A small robot arm needs the link that joins its vertical base axis to its horizontal shoulder axis and houses both drives; 500 are needed a year, for dry indoor use. Take the crossing of the axes as datum: the base drive enters from below, where the link ends 173 mm down against a 99 mm neck, and the shoulder drive enters from one side, where it ends 58 mm out against a 100 mm arm. Each drive has a 90 mm gear body, a 78 mm case behind it that starts 15 mm inside the opening, twelve M3 screws and a dowel on an 84 mm circle, and reaches 95 mm in; a cap closes the side opposite the shoulder drive with M2.5 screws at 44.5 mm radius, one toward the base 60.5 mm out and two at ±111° from it 46.7 mm out, and either drive can load the link with 100 N m.

Two hollow barrels that meet in a tee, with a ledge inside each mouth, suit a casting on a sand core. I use A356-T6 with 4 mm walls.

The upright barrel is 99 mm and the cross barrel 100 mm, so both run flush into their neighbours. A 7 mm fillet outside and 11 mm inside keep the wall even where they meet. At 100 N m the upright tube sees 100,000 / 27,300 = 3.7 MPa, so casting and stiffness set the wall.

Each drive seat is a 90.6 mm counterbore, 15 mm deep, then a 78 mm H7 pilot. The ledge is 11 mm thick, which leaves metal behind the 7 mm M3 threads, and it is coved into the wall. The core leaves about 2 mm a side for boring.

The cap's end is cut along a stepped, sloping seam. Three cast pads inside carry its screws, each with a spot face so that the cap stands on machined metal.

The part in CadQuery (millimetres):

```python
"""Column."""

import math
import cadquery as cq

J2_Z = 235  # table to shoulder axis
J1_SEAM, SIDE_SEAM = 62, 58  # where each drive's housing ends
WALL = 4  # cast walls
STOCK = 2
COVE = 2.5  # in cast corners
LEAD_IN = 0.5
COLUMN_R = 49.5
SHOULDER_R = 50
SHOULDER_BLEND = 7
WELL_INSET = 5.5
SPOT = 6.35
PAD_WIDE = 9
PAD_DEEP = 11
SEAM_CORNER = 5
CAP_SEAM = [(-53, 83), (-36, 83), (-30, 103), (53, 122)]
CAP_FEET = [(0, 118.5), (111, 104.7), (-111, 104.7)]  # turn and height: a little under the seam beside each foot
CAP_PAD = 10
DOWEL = 3
SEAT_LAND = 11

# the size 20 drive, at both J1 and J2
GEAR = 90
CASE = 70 + 8
PCD = 84
BOLTS = 12
SEAT = 15
BORE_END = SEAT + SEAT_LAND + 1
J1_MOUTH = cq.Plane((0, 0, J1_SEAM - J2_Z), (1, 0, 0), (0, 0, 1))
J2_MOUTH = cq.Plane((0, SIDE_SEAM, 0), (0, 0, -1), (0, -1, 0))


def polar(r, turn):
    return r * math.cos(math.radians(turn)), r * math.sin(math.radians(turn))


def holes(frame, z, points, d, depth):
    """A pattern of holes that start at z of a frame and run along it, or against it if the depth is negative."""
    return cq.Workplane(frame).workplane(offset=z).pushPoints(points).circle(d / 2).extrude(depth)


def turned(profile, frame):
    """A ring or disc from its half section, given as (diameter, z)."""
    piece = (
        cq.Workplane("XZ")
        .polyline([(d / 2, z) for d, z in profile])
        .close()
        .revolve(360, (0, 0, 0), (0, 1, 0))
    )
    return piece.val().moved(cq.Location(frame))


def seat_cut(mouth):
    """The counterbore, seat and H7 pilot that take a drive's case."""
    return turned([(0, -1), (GEAR + 3.6, -1), (GEAR + 0.6, LEAD_IN), (GEAR + 0.6, SEAT),
                   (CASE + 2 * LEAD_IN, SEAT), (CASE, SEAT + LEAD_IN), (CASE, BORE_END), (0, BORE_END)], mouth)


def seat_core(mouth):
    """The cored hole through that seat."""
    wide, narrow, ledge = GEAR - 2 * STOCK, CASE - 2 * STOCK, SEAT - STOCK
    return turned([(0, -30), (wide, -30), (wide, ledge - COVE), (wide - 2 * COVE, ledge),
                   (narrow, ledge), (narrow, BORE_END), (0, BORE_END)], mouth)


def seat_metal(mouth, r):
    """The ledge that carries the seat, coved into a wall of radius r."""
    land, wall = SEAT + SEAT_LAND, 2 * (r - WALL) + 1
    return turned([(0, -60), (2 * r, -60), (2 * r, land + COVE), (wall, land + COVE), (wall - 2 * COVE, land), (0, land)], mouth)


def over_seam():
    """All that lies above the shoulder cap's seam."""
    region = (
        cq.Workplane("XZ")
        .polyline([*CAP_SEAM, (53, 200), (-53, 200)])
        .close()
        .extrude(SHOULDER_R + 12, both=True)
        .edges(cq.selectors.BoxSelector((-40, -1, 80), (-20, 1, 105)))
        .fillet(SEAM_CORNER)
    )
    return region.val().moved(cq.Location(J2_MOUTH))


def cap_pad(turn, z):
    """A cast pad inside the housing, for one of the cap's screws."""
    return (
        cq.Workplane(J2_MOUTH)
        .transformed(rotate=(0, 0, turn), offset=(0, 0, z - PAD_DEEP))
        .center(SHOULDER_R - CAP_PAD + 10, 0)
        .rect(20, PAD_WIDE)
        .extrude(PAD_DEEP + 12)
        .edges("|Y")
        .fillet(3)
    )


def column_body(wall=0):
    """Shoulder and column as one, with a fillet all along the line where they meet."""
    shoulder = (
        cq.Workplane(cq.Plane((0, -95, 0), (0, 0, 1), (0, 1, 0)))
        .circle(SHOULDER_R - wall)
        .extrude(95 + SIDE_SEAM)
    )
    post = (
        cq.Workplane(cq.Plane((0, 0, 0), (0, 1, 0), (0, 0, -1)))
        .circle(COLUMN_R - wall)
        .extrude(J2_Z - J1_SEAM)
    )
    return shoulder.union(post).edges("not(%LINE or %CIRCLE)").fillet(SHOULDER_BLEND + wall)


def column_room():
    room = column_body(WALL).cut(seat_metal(J1_MOUTH, COLUMN_R)).cut(seat_metal(J2_MOUTH, SHOULDER_R - 0.2))
    for turn, z in CAP_FEET:
        room = room.cut(cap_pad(turn, z))
    return room.union(seat_core(J1_MOUTH)).union(seat_core(J2_MOUTH))


column = column_body().cut(over_seam()).cut(column_room())

for mouth in (J1_MOUTH, J2_MOUTH):
    bolts = [polar(PCD / 2, 360 * k / BOLTS) for k in range(BOLTS)]
    column = (
        column.cut(seat_cut(mouth))
        .cut(holes(mouth, SEAT, bolts, 3, 7))  # M3 thread
        .cut(holes(mouth, SEAT, bolts, 2.5, 8))  # its tap drill
        .cut(holes(mouth, SEAT, [polar(PCD / 2, 180 / BOLTS)], DOWEL + 0.2, 4))
    )

for turn, z in CAP_FEET:
    foot = [polar(SHOULDER_R - WELL_INSET, turn)]
    column = (
        column.cut(holes(J2_MOUTH, z + 4, foot, SPOT, -4))
        .cut(holes(J2_MOUTH, z, foot, 2.5, -6))  # M2.5 thread
        .cut(holes(J2_MOUTH, z, foot, 2.05, -6.9))  # its tap drill
    )

result = column
```
